A pneumatic piston of 50 mm bore needs a soft stop in each face, the same part at both ends. Each stop takes 0.5 J, after which air at 10 bar may hold the piston there with 1,963 N.

The seat is a round recess in the piston, 34 mm across and 1.6 mm deep, with an undercut of 35 × 0.8 mm at its floor. At first touch the piston must be 1 mm from the cap. The cap's flat face runs from 22.6 to 45.4 mm diameter. In the middle, leave room for a nut 18.5 mm over its corners at one end, and for an 18 mm bush at the other.

Air comes in from the rim and must reach the piston's whole face at once when it starts back. There is grease about, at −20 to +80 °C. Quantity: 4,000 a year.

Grease and the temperature range point to nitrile rubber, and the force calls for a hard grade, 90 Shore A. Stopping 0.5 J within 1 mm takes a mean force of 500 N (0.5 J ÷ 0.001 m), before the push of the air.

The ring is 34 mm outside, 23 mm inside and 2.6 mm high: 1.6 mm in the recess and 1 mm proud. The hole clears both the nut and the bush, so one part serves both ends. A bead of 35 × 0.8 mm round the back snaps into the undercut and holds it without glue.

Rubber hardly changes volume, so it must have somewhere to go. Chamfers of 0.7 mm on both front edges let it bulge.

Four notches, 3 mm wide, cut through the full 1 mm that stands proud. Without them the seated ring would shut the air out of the middle. Compression moulding forms bead and notches in one go.

The part in CadQuery (millimetres):

```python
"""Buffer 50."""

import cadquery as cq

EDGE = 0.3  # chamfer on ends and mouths
BUFFER_RECESS, BUFFER_PROUD = 1.6, 1
BEAD_WIDTH, BEAD_DEPTH = 0.8, 0.5  # a buffer snaps into an undercut at the floor of its recess
BUFFER_CROWN = 0.7  # chamfers that let it bulge
VENT_COUNT, VENT_WIDTH, VENT_DEPTH = 4, 3, 1  # let air across a seated buffer


class Series:
    """The sizes that follow from a cylinder's own."""

    def __init__(self):
        self.bead = self.buffer + 2 * BEAD_DEPTH


class Plain(Series):
    """Bore 50, stroke 40, female rod end."""

    buffer, buffer_hole = 34, 23


A = Plain()


c = A

height = BUFFER_RECESS + BUFFER_PROUD
part = (
    cq.Workplane("XY")
    .circle(c.bead / 2)
    .extrude(BEAD_WIDTH)
    .faces("<Z")
    .edges()
    .chamfer(EDGE)
    .faces(">Z")
    .workplane()
    .circle(c.buffer / 2)
    .extrude(height - BEAD_WIDTH)
    .faces(">Z")
    .workplane()
    .hole(c.buffer_hole)
    .faces(">Z")
    .edges()
    .chamfer(BUFFER_CROWN)
    .faces(">Z")
    .workplane()
    .polarArray(c.buffer / 2, 45, 360, VENT_COUNT)
    .rect(c.buffer / 2, VENT_WIDTH)
    .cutBlind(-VENT_DEPTH)
)

result = part
```
